Frame from a SCARA's elbow to its tool shaft at x 275; 400 a year. From the elbow axis at the underside, the elbow reducer's 70 output seats from below at z 17 (sixteen M3 on 62, 90 body to z 8, its screw heads to z 11), its motor at z 31 (50 pilot, four M5 on 70), and the shaft's 90 reducer at z 11 (twelve M3 on 84, 74 sleeve below); M4 screws hold two sliding belt-motor plates at (87.5, 12), (87.5, 54), (172.5, 24), z 97 and (86.7, −12), (86.7, −54), (171.7, −24), z 73, a cover at (−3, ±50), (222, ±55), z 69, a lower housing at (275, ±49), (203, ±36), cable brackets at (17, ±45.5), (39, ±45.5), z 31, and two earth terminals at (46, ±20), z 31. Air passes through the floor at (206, 0) between the bellows below and above, and the first arm's top sweeps under the frame at z −10. A 12 m6 stop pin enters 25 deep at (59, 0), and the elbow passes 73 N m torque and 50 N m bending.

So many seats at different heights suit a tub with decks and posts, sand cast in A356 and milled from below and above. Threads close to the walls are drilled in a jig.

- Walls of 7.5 mm rise to z 69 and carry the bending from the shaft to the elbow. The floor is 7 mm between the decks.
- The elbow deck is solid up to z 31. From below it has a 94 mm pocket round the reducer's body, then the register at z 17.
- At the shaft the floor thickens to 13 mm, so that a 2 mm register leaves 11 mm of thread.
- The belt motors' plates rest on tapered posts, 13 mm across at the top. Webs up to z 65 tie the outer posts to the walls and the inner two to each other.
- A lug beside each plate carries an M4 screw that pushes the plate toward the elbow and tensions its belt.
- The stop pin has a boss 30 mm high with a vent.
- Six low fins cross the underside.

CAD program (CadQuery, mm):

```python
"""Forearm frame."""

from math import asin, atan2, cos, degrees, pi, radians, sin, sqrt, tan
import cadquery as cq

UP = (0, 0, 1)
DOWN = (0, 0, -1)
BACK = (-1, 0, 0)
PITCH = {3: 0.5, 4: 0.7, 5: 0.8}  # ISO metric coarse
CLEAR = {3: 3.4}  # ISO 273 medium
DRILL_POINT = 0.3  # height of a 118 degree point, in diameters
LEAD_IN = 0.5


class Holes:
    """Like holes: tap, drill, ream or flat (a counterbore), from their mouths along way."""

    def __init__(self, kind, d, spots, depth, way=DOWN, through=False):
        self.kind, self.d, self.spots = kind, d, spots
        self.depth, self.way, self.through = depth, way, through


def polar(r, angle, z=0):
    return (r * cos(radians(angle)), r * sin(radians(angle)), z)


def bolt_circle(pcd, count, z, start=0, x=0):
    return [(x + a, b, z) for a, b, _ in (polar(pcd / 2, start + k * 360 / count) for k in range(count))]


def both_sides(spots, z):
    return [(x, side * y, z) for x, y in spots for side in (1, -1)]


LINK_2 = 275
ARM_Z = 181
FOREARM_Z = 255
CAST_DRAFT = 1.5
CAST_FILLET = 3
ZERO_MARK = (2.5, 1.5, 5)  # width, depth, height; with the elbow at zero one gauge blade enters this mark and the first arm's
POST_PIN = 12
POST_GRIP = 0.03
POST_VENT = 4
CUSHION_TOP = 1
J2_POST_L = 32
J2_POST_H = 8
MOTOR_PILOT, MOTOR_PCD = 50, 70
GEAR_OUTSIDE, GEAR_OUTPUT, GEAR_HEIGHT = 90, 70, 29
GEAR_FIXING_PCD, GEAR_OUTPUT_PCD = 84, 62
FIXING_SCREWS, OUTPUT_SCREWS, OUTPUT_START, REGISTER = 12, 16, 11.25, 2
GROOVE_DEPTH = 1.2
GROOVE_W = 2
ARM_H = 64
J2_POST_R = 59
FRAME_H, FRAME_WALL, FRAME_FLOOR, FRAME_DRAFT, NOSE_R = 69, 7.5, 7, 1.2, 64
FRAME_PLAN = [(-54, 51, 38), (100, 77, 200), (165, 77, 120), (218, NOSE_R, 120)]  # corners of one side: x, y, radius
FRAME_REAR = FRAME_H * tan(radians(FRAME_DRAFT)) - FRAME_PLAN[0][0]  # behind the elbow, at the underside
J2_POST_BOSS, J2_POST_BOSS_H = 24, 30
FLUTES = [(-3, 50), (222, 55)]
FIN_X, FIN_L, FIN_H, FIN_T, FIN_PITCH, FINS, RAMP_L = 103, 136, 7, 3.5, 9, 6, 30
J2_FACE = ARM_Z + ARM_H - REGISTER - FOREARM_Z
J2_SEAT = J2_FACE + GEAR_HEIGHT
J2_POCKET_D, J2_POCKET_H, J2_DECK, J2_DECK_FRONT = 94, 13, 31, 53
J4_SEAT, J4_BORE, J4_DECK_REAR = 11, 76, 220
J4_DECK = J4_SEAT + REGISTER
BELT_PITCH = 5
BELT_TEETH = 90
LIFT_TEETH, NUT_TEETH, ROLL_TEETH = 20, 40, 30
MOTOR_Y, LIFT_FACE, ROLL_FACE = 33, 97, 78


def pitch_radius(teeth):
    return teeth * BELT_PITCH / (2 * pi)


def centre_distance(small, large):
    free, rise = (BELT_TEETH - (small + large) / 2) * BELT_PITCH, pitch_radius(large) - pitch_radius(small)
    return (free + sqrt(free**2 - 8 * rise**2)) / 4


LIFT_CENTRES, ROLL_CENTRES = centre_distance(LIFT_TEETH, NUT_TEETH), centre_distance(ROLL_TEETH, ROLL_TEETH)
LIFT_ANGLE, ROLL_ANGLE = -degrees(asin(MOTOR_Y / LIFT_CENTRES)), degrees(asin(MOTOR_Y / ROLL_CENTRES))
LIFT_X, ROLL_X = LINK_2 - LIFT_CENTRES * cos(radians(LIFT_ANGLE)), LINK_2 - ROLL_CENTRES * cos(radians(ROLL_ANGLE))
PLATE_T = 5
PLATE_SLOTS = [(-42, 21), (-42, -21), (43, -9)]
POST_TOP_D, LUG_X, LUG_L, LUG_H = 13, 55, 10, 8
PLATE_SEATS = [(LIFT_X, 1, LIFT_FACE), (ROLL_X, -1, ROLL_FACE - PLATE_T)]  # x, side, level
BRACKET_X = 28
BRACKET_Y = 36
BRACKET_HOLE_X = 11
BRACKET_FOOT_Y = 9.5
FRAME_OUTPUT_HOLES = Holes("drill", CLEAR[3], bolt_circle(GEAR_OUTPUT_PCD, OUTPUT_SCREWS, J2_DECK, OUTPUT_START), J2_DECK - J2_SEAT, DOWN, True)
FRAME_COUNTERBORES = Holes("flat", 6, FRAME_OUTPUT_HOLES.spots, 4)
FRAME_MOTOR_TAPS = Holes("tap", 5, bolt_circle(MOTOR_PCD, 4, J2_DECK, 45), 8.5)
FRAME_BRACKET_TAPS = Holes("tap", 4, both_sides([(BRACKET_X + k * BRACKET_HOLE_X, BRACKET_Y + BRACKET_FOOT_Y) for k in (-1, 1)], J2_DECK), 7.5)
FRAME_EARTH_TAPS = Holes("tap", 4, both_sides([(46, 20)], J2_DECK), 9)  # on milled seats, left bare of paint
FRAME_COVER_TAPS = Holes("tap", 4, both_sides(FLUTES, FRAME_H), 9.5)
FRAME_PLATE_TAPS = Holes("tap", 4, [(x + a, side * (MOTOR_Y + b), z) for x, side, z in PLATE_SEATS for a, b in PLATE_SLOTS], 9)
FRAME_TENSION_TAPS = Holes("tap", 4, [(x + LUG_X + LUG_L + 1, side * (MOTOR_Y + PLATE_SLOTS[2][1]), z + PLATE_T / 2) for x, side, z in PLATE_SEATS], LUG_L + 1, BACK, True)
FRAME_GEAR_TAPS = Holes("tap", 3, bolt_circle(GEAR_FIXING_PCD, FIXING_SCREWS, 0, ROLL_ANGLE + 15, LINK_2), J4_SEAT, UP, True)
FRAME_POST_SEAT = Holes("ream", POST_PIN - POST_GRIP, [(J2_POST_R, 0, 0)], J2_POST_L + CUSHION_TOP - J2_POST_H, UP)
FRAME_POST_VENT = Holes("drill", POST_VENT, FRAME_POST_SEAT.spots, J2_POST_BOSS_H, UP, True)
FRAME_VENT = Holes("drill", 18, [(206, 0, 0)], FRAME_FLOOR, UP, True)  # the lower bellows breathes through it into the upper one
TEAL_EARS = [(0, 49), (-72, 36)]
FRAME_TEAL_TAPS = Holes("tap", 4, both_sides([(LINK_2 + x, y) for x, y in TEAL_EARS], 0), J4_DECK, UP, True)


def group(solids):
    return cq.Workplane("XY").newObject(solids)


def turned(section):
    """A half section (r, z) revolved about the z axis."""
    return cq.Workplane("XZ").polyline(section).close().revolve(360, (0, 0), (0, 1)).val()


def seat(d, z, depth, way=-1, x=0):
    """A bore with a lead-in, from its mouth at z."""
    bore = turned([(0, z), (d / 2 + LEAD_IN, z), (d / 2, z + way * LEAD_IN), (d / 2, z + way * depth), (0, z + way * depth)])
    return bore.moved(cq.Location((x, 0, 0)))


def drilled_size(holes):
    """The drill that goes before a tap or a reamer."""
    return round(holes.d - (PITCH[holes.d] if holes.kind == "tap" else 0.2) + 1e-6, 1)


def drilled_depth(holes):
    return holes.depth + (2 * PITCH[holes.d] if holes.kind == "tap" else 1)


def cutters(*groups):
    """What drills, taps and counterbores take away."""
    solids = []
    for holes in groups:
        r, depth = holes.d / 2, holes.depth
        if holes.through or holes.kind == "flat":
            tip = [(r, depth), (0, depth)]
        else:
            core = drilled_size(holes) / 2
            tip = [(r, depth), (core, depth), (core, drilled_depth(holes)), (0, drilled_depth(holes) + 2 * core * DRILL_POINT)]
        tool = turned([(0, 0), (r, 0), *tip])
        solids += [tool.moved(cq.Location(cq.Plane(origin=spot, normal=holes.way))) for spot in holes.spots]
    return solids


def drafted_post(spot, d, z0, z1):
    """A cast boss of d at its free end z1."""
    return cq.Solid.makeCone(d / 2 + (z1 - z0) * tan(radians(CAST_DRAFT)), d / 2, z1 - z0, cq.Vector(spot[0], spot[1], z0), cq.Vector(0, 0, 1))


def drafted_pad(x, y, length, width, z0, z1, corner=2):
    """A cast rib or pad of that size at its free end z1."""
    grow = 2 * abs(z1 - z0) * tan(radians(CAST_DRAFT))
    foot = cq.Sketch().rect(length + grow, width + grow).vertices().fillet(corner + grow / 2).reset()
    return cq.Workplane("XY", origin=(x, y, z0)).placeSketch(foot).extrude(z1 - z0, taper=CAST_DRAFT).val()


def forearm_plan(inset=0, z=0):
    """The frame's outline at its rim, set in."""
    corners = [(LINK_2, NOSE_R, 0), *FRAME_PLAN[::-1], *[(x, -y, r) for x, y, r in FRAME_PLAN], (LINK_2, -NOSE_R, 0)]
    plan = cq.Workplane("XY", origin=(0, 0, z)).moveTo(LINK_2, NOSE_R - inset)
    for (x0, y0, _), (x, y, r), (x1, y1, _) in zip(corners, corners[1:], corners[2:]):
        before, after = atan2(y - y0, x - x0), atan2(y1 - y, x1 - x)
        reach = r * abs(tan((after - before) / 2))  # from the corner to where its arc begins and ends
        start = (x - reach * cos(before) - inset * sin(before), y - reach * sin(before) + inset * cos(before))
        end = (x + reach * cos(after) - inset * sin(after), y + reach * sin(after) + inset * cos(after))
        plan = plan.lineTo(*start).tangentArcPoint(end, relative=False)
    return (
        plan.lineTo(LINK_2, inset - NOSE_R)
        .threePointArc((LINK_2 + NOSE_R - inset, 0), (LINK_2, NOSE_R - inset))
        .close()
    )


def edges_at(body, level, x0, x1, y=1000):
    """The level edges with their centres between x0 and x1 and within y of the middle."""

    def inside(edge):
        c = edge.Center()
        return abs(c.z - level) < 0.1 and x0 <= c.x <= x1 and abs(c.y) <= y

    return body.edges().filter(inside)


def frame_casting():
    """A tub with decks for both reducers and posts for the belt motors."""
    lean, rim_web = tan(radians(FRAME_DRAFT)), FRAME_H - 4
    tub = forearm_plan(FRAME_WALL, FRAME_H).extrude(FRAME_FLOOR - FRAME_H, taper=FRAME_DRAFT)
    tub = tub.cut(group([drafted_pad(J2_DECK_FRONT - 75, 0, 150, 200, 0, J2_DECK), drafted_pad(J4_DECK_REAR + 80, 0, 160, 200, 0, J4_DECK)]))
    for level, start, end in ((J2_DECK, -LINK_2, J2_DECK_FRONT - 1), (FRAME_FLOOR, 0, LINK_2), (J4_DECK, J4_DECK_REAR + 5, 2 * LINK_2)):
        tub = edges_at(tub, level, start, end).fillet(CAST_FILLET)
    tub = tub.cut(group([drafted_pad(x, side * (y + 6), 12, 24, 0, FRAME_H, 5.9) for x, y in FLUTES for side in (1, -1)]))

    frame = forearm_plan(-FRAME_H * lean).extrude(FRAME_H, taper=FRAME_DRAFT).cut(tub)
    posts = []
    for x, side, z in PLATE_SEATS:
        outer, inner, front = [(x + a, side * (MOTOR_Y + b)) for a, b in PLATE_SLOTS]
        posts += [drafted_post(spot, POST_TOP_D, 1, z) for spot in (outer, inner)]
        posts.append(drafted_pad(outer[0], outer[1] + side * 8, 5, 16, 1, rim_web))
        if side > 0:
            posts.append(drafted_pad(inner[0], 0, 5, 22, 1, rim_web))
        length = LUG_X + LUG_L - PLATE_SLOTS[2][0] + POST_TOP_D / 2
        posts.append(drafted_pad(x + LUG_X + LUG_L - length / 2, front[1], length, POST_TOP_D, 1, z + LUG_H, 3))
    posts.append(drafted_pad(J2_POST_R - 2, 0, J2_POST_BOSS + 4, J2_POST_BOSS, 1, J2_POST_BOSS_H, 11))
    frame = frame.union(group(posts))
    frame = edges_at(frame, FRAME_FLOOR, 75, 205, 35).fillet(CAST_FILLET)

    frame = frame.union(group([drafted_pad(FIN_X + k * FIN_PITCH, 0, FIN_T, FIN_L, 1, -FIN_H, 1.5) for k in range(FINS)]))
    last, rib = FIN_X + (FINS - 1) * FIN_PITCH, FIN_L / 2 - 6
    wide, deep = (FIN_T + 1.5) / 2, FIN_H + 0.5
    narrow = wide - deep / tan(radians(87))
    rise = cq.Vector(RAMP_L, 0, FIN_H - 0.5).normalized() * (RAMP_L + 4)
    ramps = []
    for y in (rib, -rib):
        section = [(last, y - wide, 1), (last, y - narrow, 1 - deep), (last, y + narrow, 1 - deep), (last, y + wide, 1)]
        face = cq.Face.makeFromWires(cq.Wire.makePolygon([cq.Vector(*p) for p in section], close=True))
        ramps.append(cq.Solid.extrudeLinear(face, rise))
    return frame.union(group(ramps))


frame = frame_casting()
for x, side, z in PLATE_SEATS:
    frame = frame.cut(
        cq.Workplane("XY", origin=(x + LUG_X - 25, side * (MOTOR_Y + PLATE_SLOTS[2][1]), z))
        .box(25, 2 * POST_TOP_D, LUG_H, centered=(False, True, False))
    )
frame = frame.cut(group([seat(J2_POCKET_D, 0, J2_POCKET_H, 1), seat(MOTOR_PILOT, J2_DECK - GROOVE_DEPTH, J2_DECK - J2_SEAT), seat(GEAR_OUTSIDE, J4_DECK, REGISTER, x=LINK_2)]))
frame = frame.cut(cq.Workplane("XY", origin=(0, 0, J2_DECK - GROOVE_DEPTH)).circle(MOTOR_PILOT / 2 + GROOVE_W).extrude(GROOVE_DEPTH))
frame = frame.cut(group([seat(GEAR_OUTPUT, J2_POCKET_H, J2_SEAT - J2_POCKET_H, 1), seat(J4_BORE, 0, J4_SEAT, 1, LINK_2), *cutters(FRAME_COUNTERBORES, FRAME_POST_SEAT)]))
zero_mark = (
    cq.Workplane("XY", origin=((ZERO_MARK[1] - 3) / 2 - FRAME_REAR, 0, 0))
    .slot2D(ZERO_MARK[1] + 3, ZERO_MARK[0])
    .extrude(ZERO_MARK[2])
)
frame = frame.cut(group([seat(FRAME_POST_SEAT.d, 0, 2 * LEAD_IN, 1, J2_POST_R)])).cut(zero_mark)
frame = frame.cut(group(cutters(FRAME_OUTPUT_HOLES, FRAME_MOTOR_TAPS, FRAME_BRACKET_TAPS, FRAME_EARTH_TAPS, FRAME_COVER_TAPS, FRAME_PLATE_TAPS, FRAME_TENSION_TAPS, FRAME_GEAR_TAPS, FRAME_POST_VENT, FRAME_TEAL_TAPS, FRAME_VENT)))

result = frame
```
